A teaching drone hangs from an overhead tether, and instructors steady it by hand from above; this part gives both a hold over the electronics. The tether pulls up with 25 N and a hand pushes fore or aft with 15 N at the same point.

Heights are from the hub's top face, widths from its centre line. At each side the hub has a block from 28.5 to 37 mm out, 9 mm fore and aft, whose underside lies 10.5 mm down with 3 mm free below it. Lugs 8.3 mm apart stand under the blocks, and an M3 thread opens upward 33 mm out. The boards are 72 mm wide, reach 37 mm up, or 53 mm at their front end, which stays ahead of the blocks, and are slid in from the front, lifted by 15 mm. Quantity: 30 a year.

A closed arch loads both sides of the hub equally and lets the boards slide through. It is 105 mm wide outside and about 93 mm inside.

The whole part is one outline, 8 mm thick, printed flat in PETG so that the beads run round the arch and into its ends. The bar is 6.2 mm. Taken as a simple beam under 25 N it sees 25 x 98.8 / 4 = 617 N mm, about 13 MPa. The hand's 15 N bends the uprights at about 10 MPa.

Each end is a hook with a 7 mm lip, 0.25 mm below the hub's block. A 2 mm tab on top takes one screw, which holds the end down and keeps the hook from springing off sideways. The lip takes over if the thread pulls up by that much. The lugs hold the hooks fore and aft. The tether eye has a 6 mm hole with a 4 mm rim above it that blends into the top bar; below the hole 2.7 mm of the bar is left.

The model, in CadQuery:

```python
"""Hoop."""

import math
import cadquery as cq

SIDES = (1, -1)
M3_CLEAR = 3.4
LAYER = 0.25
STRUT_DEPTH = 9.5
PLATE = 4.0
ARM_BOTTOM = 106.0
ARM_TOP = ARM_BOTTOM + STRUT_DEPTH
DECK = ARM_TOP + PLATE
HUB_WAIST = 37.0
HOOP_THICK = 8.0
HOOP_BAR = 6.2
HOOP_HALF = 52.5
HOOP_TOP = 215.5
HOOP_CORNER = 22.0
HOOP_KNEE, HOOP_HEEL, HOOK_BOTTOM, HOOK_LIP, HOOP_TAB = 132.0, 41.0, 106.5, 7.0, 2.0
HOOP_SCREW_X, HOOP_BOSS_Z, HOOP_BOSS_X = 33.0, 109.0, 28.5
EYE_Z, EYE_D, EYE_RADIUS, EYE_FLANK = 215.0, 6.0, 7.0, 48


def cos(degrees):
    return math.cos(math.radians(degrees))


def tan(degrees):
    return math.tan(math.radians(degrees))


def outline(corners):
    """A polygon through (x, y) or (x, y, corner radius), anticlockwise."""
    sketch = cq.Sketch().face(cq.Wire.makePolygon([cq.Vector(*c[:2]) for c in corners], close=True))
    for x, y, *radius in corners:
        if radius:
            corner = cq.selectors.NearestToPointSelector((x, y, 0))
            sketch = sketch.reset().vertices(corner).fillet(radius[0])
    return sketch.reset()


def both_sides(half):
    """The corners of a right half, followed by their mirror images."""
    return half + [(-x, *rest) for x, *rest in reversed(half) if x]


grip, inside, lip_top = HUB_WAIST + 0.2, HOOP_HALF - HOOP_BAR, HOOP_BOSS_Z - LAYER
apex = EYE_Z + EYE_RADIUS / cos(EYE_FLANK)
half = [(inside, HOOP_TOP - HOOP_BAR, HOOP_CORNER - HOOP_BAR), (inside, HOOP_KNEE - 1, 10), (HOOP_HEEL - 2, DECK + HOOP_TAB, 3),
        (HOOP_BOSS_X, DECK + HOOP_TAB), (HOOP_BOSS_X, DECK), (grip, DECK), (grip, lip_top), (grip - HOOK_LIP, lip_top),
        (grip - HOOK_LIP, HOOK_BOTTOM), (HOOP_HEEL, HOOK_BOTTOM, 5), (HOOP_HALF, HOOP_KNEE, 20), (HOOP_HALF, HOOP_TOP, HOOP_CORNER),
        ((apex - HOOP_TOP) / tan(EYE_FLANK), HOOP_TOP, 10), (0, apex, EYE_RADIUS)]
profile = (
    outline([(x, z - DECK, *rest) for x, z, *rest in both_sides(half)])
    .push([(0, EYE_Z - DECK)])
    .circle(EYE_D / 2, mode="s")
    .reset()
)
screws = (
    cq.Workplane("XY")
    .pushPoints([(s * HOOP_SCREW_X, 0) for s in SIDES])
    .circle(M3_CLEAR / 2)
    .extrude(HOOP_TAB)
)
hoop = (
    cq.Workplane("XZ")
    .workplane(offset=-HOOP_THICK / 2)
    .placeSketch(profile)
    .extrude(HOOP_THICK)
    .faces("|Y")
    .edges()
    .chamfer(0.6)
    .cut(screws)
)

result = hoop
```
